A glazed coffee kiosk has a welded steel frame, and this is the post at each of its two rear corners, carrying about 1,000 N down. Measured from the post's lower end, rails 40 mm square meet its front and inner faces with their centres at 20, 733 and 1,819 mm, the top rails ending flush with the post. Two doors of 6 kg hang on its rear face, on hinge leaves with M4 screws at 70, 174, 730, 834, 976, 1,080, 1,636 and 1,740 mm, 4 mm outboard of the centre line; it stands indoors, both ends stay open, and 200 are needed a year for left and right together.

The rails are 40 square, so I take the same section: S235 tube 40 x 40 x 2, sawn to 1,839. At a row of holes about 270 mm² is left, and 1,000 N gives 3.7 MPa. Stiffness and a face wide enough for the hinges matter more than strength.

A 2 mm wall holds fewer than three turns of an M4 thread. Each screw therefore gets a 6.1 hole with a small 6.8 countersink, for a rivet nut that sits flush under the hinge leaf.

Left and right posts differ only in which face looks to the rear. I draw the eight holes in both opposite faces, so that one drawing serves either corner. They are drilled after welding, when only the rear ones are needed; spare ones would do no harm at this stress. No weld closes the ends, so their edges are broken by 0.3 inside and out.

The part in build123d (millimetres):

```python
"""Rear upright. Drawn lying along x, with the origin at half its length: the lower end is at x = -919.5, and outboard is toward -z."""

from build123d import *

HALF_W = 600
HALF_D = 625
SKIN = 1.5
SHEET = 2
STOUT = 3
TOOL_T = 4
STAND_T = 5
EDGE_BREAK = 0.3  # cut edges that a hand meets are brushed
TRIM = 14
COUNTER_Z, CEILING_Z = 857, 1900
SILL_Z = COUNTER_Z - TRIM
EAVES_Z = CEILING_Z + TRIM
CABIN_X, CABIN_Y = HALF_W - TRIM, HALF_D - TRIM
PARTITION_Y = 140
MENU_X = 241
MENU_Z = 1650
SCREEN_AT = (405, -677, 965)
MACHINE_Y = 108
MACHINE_W = 430
STATION_X = 425
LIFT_Y = 300
CASTER_X = 405
CASTER_H = 94
TUBE = 40
TUBE_WALL = 2
ARM_RAIL_WALL = 4
RIVET_HOLE = (6.1, 6.8)
CASTER_PLATE = 8
FLOOR_Z = CASTER_H + CASTER_PLATE
PAN_Z = FLOOR_Z + TUBE + SKIN
LOW_Z, MID_Z, TOP_Z = FLOOR_Z + TUBE / 2, COUNTER_Z - SHEET - TUBE / 2, CEILING_Z + 1 + TUBE / 2  # rail centres
UNDER_Z, SOFFIT_Z = MID_Z - TUBE / 2, TOP_Z - TUBE / 2 - SKIN
RAIL_X, FRONT_Y, REAR_Y, CROSS_Y, BROW_Y = CABIN_X - SHEET - TUBE / 2, -CABIN_Y + SHEET + TUBE / 2, 585, PARTITION_Y + TUBE / 2, -563
INNER_X, BACK_Y = RAIL_X - TUBE / 2, REAR_Y + TUBE / 2
DECK_SEAM, STAND_Y, RINSER_Y, BEARER_X, MID_RAIL_Y = 166, 345, 20, 175, -130
TRACK_ROOM = 10
PARTITION_X = INNER_X - TRACK_ROOM
SHIM = 2
PIVOT_Z = (200, 740)
PIVOT_SCREWS = 24
SHUTTER_Y = -595
HATCH_RAIL = 380
GUIDE_T = 6
GUIDE_SCREWS = 282
SLIDE_SCREWS = 60
SWITCHES = {"hatch": (95, FRONT_Y + 11), "front": (-380, FRONT_Y - 11)}
SWITCH_SCREWS = 44
DOOR_Z = (554, 1460)
HINGE_X = 568
HINGE_Z = 330
PLATE_X = -14
DIN_Z = (615, 432, 250)
DIN_Y = 190
DIN_SCREWS = (-275, -100, 100, 275)
HOOD_Z = 724
ANGLE_HOLE = 30
CLEAT_Y = 450
CONTROLLER_Y = (-380, -110)
PUMP_Y = -70
FRIDGE_AT = (-300, 335)
FRIDGE_W = 330
TRAY_H = 80
NEST_Z = PAN_Z + TRAY_H
SWING_AT = (285, 115)
SWING_FLANGE = (78, 46, 4)
SWING_SCREWS = 64
ARM_RAIL_Y = (-300, -100)
CUT = Mode.SUBTRACT
X, Y, Z = Vector(1, 0, 0), Vector(0, 1, 0), Vector(0, 0, 1)
SIDES = (-1, 1)


def grid(wide, high, x=0, y=0):
    return [(x + i * wide / 2, y + k * high / 2) for i in SIDES for k in SIDES]


def facing(point, way):
    """A place on a face, with z out of the material."""
    return Plane(point, z_dir=way).location


def spot(place, x=0, y=0, z=0):
    return (place * Pos(x, y, z)).position


def along(place, way=Z):
    return spot(place, *way) - place.position


def local(place, places):
    return [place.inverse() * p for p in places]


SWING = Pos(*SWING_AT, COUNTER_Z)
BREWER, FRIDGE = Pos(0, MACHINE_Y, COUNTER_Z), Pos(*FRIDGE_AT, PAN_Z)
ANGLES = {
    "plate": [Pos(PLATE_X - SHEET, y, UNDER_Z) * Rot(0, 180, 0) for y in (*ARM_RAIL_Y, CROSS_Y)],
    "machine": [BREWER * Pos(s * MACHINE_W / 2, 410) * Rot(0, 0, 90 - 90 * s) for s in SIDES],
    "fridge": [FRIDGE * Pos(-FRIDGE_W / 2, s * 120) * Rot(0, 0, 180) for s in SIDES],
}
ANGLE_FOOT, ANGLE_SLOT = facing((ANGLE_HOLE, 0, TOOL_T), Z), facing((TOOL_T, 0, ANGLE_HOLE), X)
DOORS = {f"{level} {side} door": (s, z) for s, side in zip(SIDES, ("left", "right")) for z, level in zip(DOOR_Z, ("lower", "upper"))}
ROOF_REACH = 54
ROOF_BRACKETS = [Pos(x, y, TOP_Z + TUBE / 2) * Rot(0, 0, 180 * (x > 0)) for x, y in grid(2 * RAIL_X, 900) + [(-ROOF_REACH, MID_RAIL_Y), (-ROOF_REACH, CROSS_Y)]]
FIXINGS = {
    "pan": [facing((x, y, PAN_Z), Z) for x in (-450, -150, 150, 450) for y in (FRONT_Y, REAR_Y)],
    "plate foot": [facing((0, y, PAN_Z + SHEET), Z) for y in (-400, 60, 440)],
    **{f"{name} angles": [heel * ANGLE_FOOT for heel in heels] for name, heels in ANGLES.items()},
    **{f"{name} slots": [heel * ANGLE_SLOT for heel in heels] for name, heels in ANGLES.items()},
    "hood": [facing((PLATE_X + SKIN, y, HOOD_Z + 12), X) for y in (-50, 220, 460)],
    "rails": [facing((PLATE_X + 1, DIN_Y + y, z), X) for z in DIN_Z for y in DIN_SCREWS],
    "controllers": [facing((CASTER_X, y + s * 112, PAN_Z + SHEET), Z) for y in CONTROLLER_Y for s in SIDES],
    "pump": [facing((-CASTER_X, PUMP_Y + s * 95, NEST_Z + SHEET), Z) for s in SIDES],
    "counter": [facing((s * x, y, COUNTER_Z), Z) for s in SIDES for x, y in ((RAIL_X, -420), (RAIL_X, 40), (220, FRONT_Y))],
    "rinser": [facing((s * 112, RINSER_Y, COUNTER_Z + SKIN), Z) for s in SIDES],
    "deck": [facing((s * x, y, COUNTER_Z), Z) for s in SIDES for x, y in ((260, DECK_SEAM + 7), (450, REAR_Y))],
    "lifts": [facing((s * STATION_X + k * 43, LIFT_Y, COUNTER_Z + 4), Z) for s in SIDES for k in SIDES],
    "stands": [facing((s * STATION_X + k * 55, STAND_Y + 32, COUNTER_Z + STAND_T), Z) for s in SIDES for k in SIDES],
    "swing": [SWING * Pos(s * SWING_SCREWS / 2, 0, SWING_FLANGE[2]) for s in SIDES],
    "partition foot": [facing((s * 300, PARTITION_Y + 14, COUNTER_Z + SKIN), Z) for s in SIDES],
    "partition sides": [facing((s * (PARTITION_X - SHIM - SKIN), CROSS_Y, z), -s * X) for s in SIDES for z in (950, 1400, 1800)],
    "menus": [facing((x, PARTITION_Y + SKIN, z), Y) for s in SIDES for x, z in grid(100, 170, s * MENU_X, MENU_Z + 3)],
    "ceiling": [facing((s * x, y, SOFFIT_Z), -Z) for s in SIDES for x, y in ((RAIL_X, -400), (RAIL_X, 0), (340, BROW_Y), (340, MID_RAIL_Y))],
    "posts": [facing((s * CABIN_X, y, z), s * X) for s in SIDES for y in (-555, -495) for z in (SILL_Z - TRIM, EAVES_Z + TRIM)],
    "cabin sides": [facing((s * CABIN_X, y, z), s * X) for s in SIDES for y in (220, 500) for z in (SILL_Z - TRIM, EAVES_Z + TRIM)],
    "lower cleats": [facing((s * RAIL_X, y, FLOOR_Z + TUBE + SHEET), Z) for s in SIDES for y in (-CLEAT_Y, CLEAT_Y)],
    "cleats": [facing((s * RAIL_X, y, UNDER_Z - SHEET), -Z) for s in SIDES for y in (-CLEAT_Y, CLEAT_Y)],
    "pivots": [facing((INNER_X + STOUT, FRONT_Y + TUBE, z + s * PIVOT_SCREWS / 2), X) for z in PIVOT_Z for s in SIDES],
    "guides": [facing((s * GUIDE_SCREWS / 2, SHUTTER_Y, z), way) for z, way in ((COUNTER_Z + GUIDE_T, Z), (UNDER_Z - GUIDE_T, -Z)) for s in SIDES],
    "slide": [facing((s * SLIDE_SCREWS / 2, FRONT_Y + TUBE / 2 + TOOL_T, MID_Z), Y) for s in SIDES],
    "switches": [facing((x + s * SWITCH_SCREWS / 2, y, UNDER_Z - STOUT), -Z) for x, y in SWITCHES.values() for s in SIDES],
    "mullion": [facing((s * 96, BACK_Y + SHEET, z), Y) for s in SIDES for z in (LOW_Z, MID_Z, TOP_Z)],
    "hinges": [facing((s * HINGE_X, BACK_Y + STOUT, z + k * HINGE_Z + e * 52), Y) for s, z in DOORS.values() for k in SIDES for e in SIDES],
    "roof brackets": [facing(spot(place, z=SHEET), Z) for place in ROOF_BRACKETS],
    "screen stand": [facing((SCREEN_AT[0] + s * 20, FRONT_Y, COUNTER_Z + STAND_T), Z) for s in SIDES],
}


def fixings(place, *names):
    return local(place, [p for name in names for p in FIXINGS[name]])


def across(y, z):
    return 2 * INNER_X, Pos(0, y, z)


def lengthwise(x, z, front):
    rear = REAR_Y - TUBE / 2
    return rear - front, Pos(x, (front + rear) / 2, z) * Rot(0, 0, 90)


def upright(x, y, bottom, top):
    return top - bottom, Pos(x, y, (bottom + top) / 2) * Rot(0, 0, 180 * (x < 0)) * Rot(0, -90, 0)


FRAME = {
    "Runner": [lengthwise(s * CASTER_X, LOW_Z, FRONT_Y + TUBE / 2) for s in (0, -1, 1)],
    "Base rail": [across(y, LOW_Z) for y in (FRONT_Y, REAR_Y)],
    "Front upright": [upright(s * (RAIL_X - TUBE), FRONT_Y + TUBE, FLOOR_Z, MID_Z + TUBE / 2) for s in SIDES],
    "Rear upright": [upright(s * RAIL_X, REAR_Y, FLOOR_Z, TOP_Z + TUBE / 2) for s in SIDES],
    "Base side rail": [lengthwise(s * RAIL_X, LOW_Z, BROW_Y - TUBE / 2) for s in SIDES],
    "Counter side rail": [lengthwise(s * RAIL_X, MID_Z, BROW_Y - TUBE / 2) for s in SIDES],
    "Front rail": [(INNER_X - HATCH_RAIL / 2, Pos(s * (INNER_X + HATCH_RAIL / 2) / 2, FRONT_Y, MID_Z)) for s in SIDES],
    "Hatch rail": [(HATCH_RAIL, Pos(0, FRONT_Y, MID_Z))],
    "Counter rail": [across(REAR_Y, MID_Z)],
    "Partition rail": [across(CROSS_Y, MID_Z)],
    "Deck bearer": [lengthwise(s * BEARER_X, MID_Z, CROSS_Y + TUBE / 2) for s in SIDES],
    "Arm rail": [across(y, MID_Z) for y in ARM_RAIL_Y],
    "Cabin upright": [upright(s * (RAIL_X - TRACK_ROOM), CROSS_Y, MID_Z + TUBE / 2, TOP_Z - TUBE / 2) for s in SIDES],
    "Roof side rail": [lengthwise(s * RAIL_X, TOP_Z, BROW_Y - TUBE / 2) for s in SIDES],
    "Roof rail": [across(y, TOP_Z) for y in (BROW_Y, MID_RAIL_Y, CROSS_Y, REAR_Y)],
}


def outline_of(points, plane):
    with BuildSketch(plane) as outline:
        with BuildLine():
            Polyline(*points, close=True)
        make_face()
    return outline.sketch


def turned(*steps, mode=Mode.ADD):
    """A half section of (diameter, z), or (diameter, z, chamfer), revolved about z."""
    corners, points = [Vector(s[0] / 2, s[1]) for s in steps], []
    for k, (corner, step) in enumerate(zip(corners, steps)):
        beside = corners[k - 1], corners[(k + 1) % len(corners)]
        points += [corner + (b - corner).normalized() * step[2] for b in beside] if len(step) > 2 else [corner]
    revolve(outline_of(points, Plane.XZ), Axis.Z, mode=mode)


def holes(places, d, depth, blind=False, sink=0):
    """Drilled holes; a blind one ends in the drill's point."""
    mouth = [(sink + 0.4, 0.2), (d, (d - sink) / 2)] if sink else [(d, 0)]
    with BuildPart() as tool:
        turned((0, mouth[0][1]), *mouth, (d, -depth), (0, -depth - 0.3 * d * blind))
    with Locations(*places):
        add(tool.part, mode=CUT)


def member_wall(name):
    return ARM_RAIL_WALL if name == "Arm rail" else TUBE_WALL


def landings(length, place):
    """Where fixings land on one tube, in the tube's own coordinates."""
    for seat in fixings(place, *FIXINGS):
        way = along(seat)
        lift = seat.position.dot(way) - TUBE / 2
        at = seat.position - way * lift
        if abs(way.X) < 0.1 and 0 < lift < 9 and abs(at.X) < length / 2 and max(abs(at.Y), abs(at.Z)) < TUBE / 2 + 0.1:
            yield facing(at, way)


def member_holes(name):
    """A tube has the holes of all its copies."""
    return list({tuple(round(v) for v in at.position): at for tube in FRAME[name] for at in landings(*tube)}.values())


name = "Rear upright"
open_ends = True

length, wall = FRAME[name][0][0], member_wall(name)
with BuildPart() as part:
    with BuildSketch(Plane.YZ):
        RectangleRounded(TUBE, TUBE, wall + 1)
        RectangleRounded(TUBE - 2 * wall, TUBE - 2 * wall, 1, mode=CUT)
    extrude(amount=length / 2, both=True)
    if open_ends:
        chamfer(part.faces().filter_by(Axis.X).edges(), EDGE_BREAK)
    d, sink = RIVET_HOLE if wall == TUBE_WALL else (4, 0)
    if places := member_holes(name):
        holes(places, d, wall + 1, sink=sink)

result = part.part
```
